- Imitation motor on the back of a 1:10 robot's wrist. It also closes the wrist's hollow body.
- Wrist body: rear face 9.5 mm behind the tilt axis, with a round opening of 12.6 mm.
- The motor tilts with the wrist inside a fork. The fork's end wall is flat and stands 19.6 mm behind the tilt axis; the wrist turns ±121.5°.
- It should read as a small square servo motor, bolted on.
- No load but a fingertip. Indoors.
- 3,000 a year.

The fork's wall sets the length. A case 13 mm square and 8 mm long ends 17.5 mm behind the tilt axis, and its rounded edge swings at about 18.5 mm. That leaves 1.1 mm to the wall. At 9 mm long only 0.2 mm would be left, too little for paint and play.

The case's corners are bevelled by 3 mm, and a flange 13.6 mm across and 1.5 mm high, with bevels of 2 mm, marks the foot. With 2 mm on the case too, the flange's rim would be only 0.4 mm wide at the corners, too narrow for screw heads, and the motor would not read as bolted on. The 3 mm bevels leave a rim of 1.1 mm at each corner, for an imitation screw head 1 mm across and 0.5 mm high, centred 7.4 mm from the motor's axis. There its inner edge runs just into the bevel; a hairline gap between them would need a blade of steel in the mould too thin to last. A round plug, 12.3 mm across and 2.5 mm long, centres the case in the wrist's opening with 0.15 mm all round for glue.

It is moulded in ABS. A round hollow of 9.8 mm runs up from the plug and leaves a 1.6 mm roof, which avoids a thick lump in the middle that would sink as it cools. The case's corners are 2.2 mm thick, and can still sink a little; with bevels of 2 mm they would be 2.9 mm thick.

CAD program (build123d, mm):

```python
"""Wrist dummy motor. Z = 0 is the wrist's rear face, 9.5 mm behind the tilt axis; Z points to the rear, away from that axis."""

import math
from collections import namedtuple
from build123d import *

DRAFT = 1.2
CORNER = 0.4
ABS_WALL = 1.6
GLUE_PLAY = 0.15
Motor = namedtuple("Motor", "width length corner flange flange_h")
WRIST_MOTOR = Motor(13, 8, 2, 13.6, 1.5)
CASE_BEVEL = 3  # the flange keeps the motor's corner of 2, which leaves a rim for the screw heads
SCREW_D, SCREW_H, SCREW_R = 1, 0.5, 7.4  # imitation screw heads, and their distance from the motor's axis; they run just into the bevels
MOTOR_KEY = 2.5
TILT_CORE_D = 12.6
AXES = {"x": Axis.X, "y": Axis.Y, "z": Axis.Z}
CUT = Mode.SUBTRACT


def across(axis, at):
    """The sketch plane square to an axis."""
    return {"x": Plane.YZ.offset(at), "y": Plane.XZ.offset(-at), "z": Plane.XY.offset(at)}[axis]


def discs(d, *spots):
    with BuildSketch() as sketch:
        with Locations(*(spots or [(0, 0)])):
            Circle(d / 2)
    return sketch.sketch


def octagon(width, corner, at=(0, 0), turn=0):
    with BuildSketch() as sketch:
        with Locations(at):
            Rectangle(width, width, rotation=turn)
        chamfer(sketch.vertices(), corner)
    return sketch.sketch


def prism(axis, start, end, sketch, taper=DRAFT, edge=0, neutral=0):
    """A sketch extruded along an axis. It narrows toward its end by the taper, and has the sketch's size at neutral from its start; edge rounds the end."""
    way = AXES[axis].direction * math.copysign(1, end - start)
    with BuildPart() as feature:
        extrude((across(axis, start) * sketch).faces(), abs(end - start), dir=way)
        if taper:
            sides = feature.faces().filter_by(lambda face: abs(face.normal_at().dot(way)) < 0.5)
            draft(sides, Plane(AXES[axis].direction * start + way * neutral, z_dir=way), taper)
        if edge:
            fillet(feature.edges().group_by(AXES[axis])[-1 if end > start else 0], edge)
    return feature.part


def pad(axis, start, end, sketch, taper=DRAFT, edge=0, mode=Mode.ADD):
    add([prism(axis, start, end, face, taper, edge) for face in sketch.faces()], mode=mode)


def pocket(axis, start, end, sketch, taper=DRAFT, edge=0):
    pad(axis, start, end, sketch, taper, edge, CUT)


with BuildPart() as part:
    pad("z", 0, WRIST_MOTOR.length, octagon(WRIST_MOTOR.width, CASE_BEVEL), edge=0.5)
    pad("z", 0, WRIST_MOTOR.flange_h, octagon(WRIST_MOTOR.flange, WRIST_MOTOR.corner))
    reach = SCREW_R / math.sqrt(2)
    pad("z", WRIST_MOTOR.flange_h - 0.3, WRIST_MOTOR.flange_h + SCREW_H, discs(SCREW_D, (reach, reach), (-reach, reach), (-reach, -reach), (reach, -reach)))
    pad("z", 0, -MOTOR_KEY, discs(TILT_CORE_D - 2 * GLUE_PLAY), edge=0.3)
    pocket("z", -MOTOR_KEY, WRIST_MOTOR.length - ABS_WALL, discs(WRIST_MOTOR.width - 2 * ABS_WALL), edge=CORNER)

result = part.part
```
